- Job: body of the smallest joint drive in a humanoid robot. It holds the motor and joins the reducer to the robot's frame.
- Datum: the reducer's back face; distances run backward from it.
- Reducer: Ø40, held by two M2 screws on Ø35.5 that reach 3.5 mm past the datum.
- Robot frame: a ring with a Ø31.04 bore, its face at 4 mm. Four M2 screws on Ø35.5, each 45 degrees from one of the reducer's two, pass through into it.
- Front bearing carrier: Ø29.96, reaching 2 mm back.
- Stator: Ø28, its rear end at 13.8 mm, with three phase leads to the rear.
- Rear bearing: 10 × 15 × 4, from 13.8 to 17.8 mm.
- Encoder ring: Ø17.5, turning just ahead of the rear cap.
- Rear cap: Ø30.8, seated at 22.6 mm, with three M2 screws on Ø25.
- Load: 4.8 N m peak at the output. Dry indoor use.
- 240 a year.

The rotor has to run true inside the stator, so the bores decide the shape. The carrier's recess (Ø30), the stator bore (Ø28.04) and the bearing seat (Ø14.99) step down from the front, and one lathe setting can cut all three.

It is turned from 7075 and anodised. The hard alloy suits M2 threads that hold only 3.5 mm of screw in the 4 mm flange. The same flange lets the four frame screws through.

The body itself is the Ø31 pilot. That leaves a wall of about 1.5 mm round the stator, enough because the output torque passes through the flange and not along this tube.

The rear wall is 4.8 mm thick: 4 mm for the bearing and a 0.8 mm lip behind it. Beyond it, a Ø20 recess 4 mm deep gives the encoder ring room, and the rim around it takes the cap's blind threads. A 3.5 mm hole beside the bearing brings the leads back. Its centre is 11 mm from the axis, so its inner edge, at 9.25 mm, clears the turning encoder ring, which reaches 8.75 mm, by 0.5 mm. With the centre at 10.05 mm, closer to the bearing, the edge would be at 8.3 mm and leads on that side would rub on the ring. The leads are bonded in the hole so that they stay clear.

CAD program (OpenSCAD, mm):

```openscad
// Housing 40. z = 0 is the drive's output face; the brief's datum, the reducer's back face, is z = -12.5, and the rear lies toward -z.

$fn = 96;
eps = 0.01;

PITCH = 0.4;      // M2, ISO metric coarse
FREE_HOLE = 2.4;  // M2
// play on a pilot, interference of a press fit, lead-in chamfer
SLIP = 0.04;
TIGHT = 0.02;
LEAD = 0.4;

// rotor bearings, encoder rings and driver board
race = 15;
screw_circle = 25;
screw = 2;
cap = [8, 4.5];  // cap screws: length, grip under the head
leads = 3.5;
rotor_sensor = 8;  // from the axis; it lies over the pole track of its ring
seat = race - TIGHT / 2;

RACE_WIDTH = 4;
BEARING_WALL = 4.8;
ENCODER_ROOM = 4;
SHIELD_RIM = 2;
POLE_TRACK = 1.5;  // width of the track on an encoder ring

d = 40;       // over the gear ring
body = 31;    // over the motor, which is the pilot
gear = 12.5;  // depth of the gear ring's back
flange = 4;
stator = [28, 17, 8];  // outside, bore, length
hold = [4, 2];         // mounting screws: count, thread

mount = gear + flange;
bolt_circle = (d + body) / 2;
stator_top = gear + BEARING_WALL + 0.5;
wall = stator_top + stator[2] + 0.5;
back = wall + BEARING_WALL + ENCODER_ROOM;
// the phase leads' hole, from the axis; its edge clears the turning encoder ring by 0.5
lead_way = max(rotor_sensor + POLE_TRACK / 2 + 0.5 + leads / 2, stator[1] / 2 - 0.5);

rim = screw_circle - 2.5 * screw;
floor_depth = wall + BEARING_WALL;
thread_depth = cap[0] - cap[1] + 2 * PITCH;

// Spots on a bolt circle; start is in pitches from the x axis.
module circle_of(count, across, start = 0.5) {
    for (k = [0 : count - 1])
        rotate([0, 0, 360 * (k + start) / count])
            translate([across / 2, 0, 0])
                children();
}

function spot(c) = [c[0] / 2, c[1]];
function toward(p, q, distance) = p + distance * (q - p) / norm(q - p);

// A half section to revolve about z, from [diameter, z] or [diameter, z, chamfer].
function section(corners) =
    let (n = len(corners))
    [for (k = [0 : n - 1])
        let (c = corners[k], p = spot(c))
        each len(c) > 2
            ? [toward(p, spot(corners[(k + n - 1) % n]), c[2]),
               toward(p, spot(corners[(k + 1) % n]), c[2])]
            : [p]];

module turned(corners) {
    rotate_extrude()
        polygon(section(corners));
}

// A hole through everything between two depths.
module through_hole(diameter, top, bottom) {
    translate([0, 0, -bottom - eps])
        cylinder(d = diameter, h = bottom - top + 2 * eps);
}

// A blind thread from the back, with room for the tap's lead.
module tapped_back() {
    translate([0, 0, -back - eps]) {
        cylinder(d = screw, h = thread_depth + eps);
        cylinder(d = screw - PITCH, h = thread_depth + 2 * PITCH + eps);
    }
}

module housing() {
    difference() {
        turned([
            [stator[0] + 2, -gear, 0.3],
            [d, -gear, 0.3],
            [d, -mount, 0.3],
            [body, -mount],
            [body, -back, LEAD],
            [rim, -back],
            [rim, -floor_depth],
            [race - 1.5, -floor_depth],
            [race - 1.5, -wall - RACE_WIDTH],
            [seat, -wall - RACE_WIDTH],
            [seat, -wall, 0.3],
            [stator[0] + SLIP, -wall],
            [stator[0] + SLIP, -gear - SHIELD_RIM],
            [stator[0] + 2, -gear - SHIELD_RIM]
        ]);

        // the module's own screws
        circle_of(hold[0] / 2, bolt_circle, 0)
            through_hole(hold[1], gear, mount);

        // mounting screws
        circle_of(hold[0], bolt_circle)
            through_hole(FREE_HOLE, gear, mount);

        // cap screws
        circle_of(3, screw_circle)
            tapped_back();

        // phase leads
        translate([lead_way, 0, 0])
            through_hole(leads, wall, back);
    }
}

housing();
```
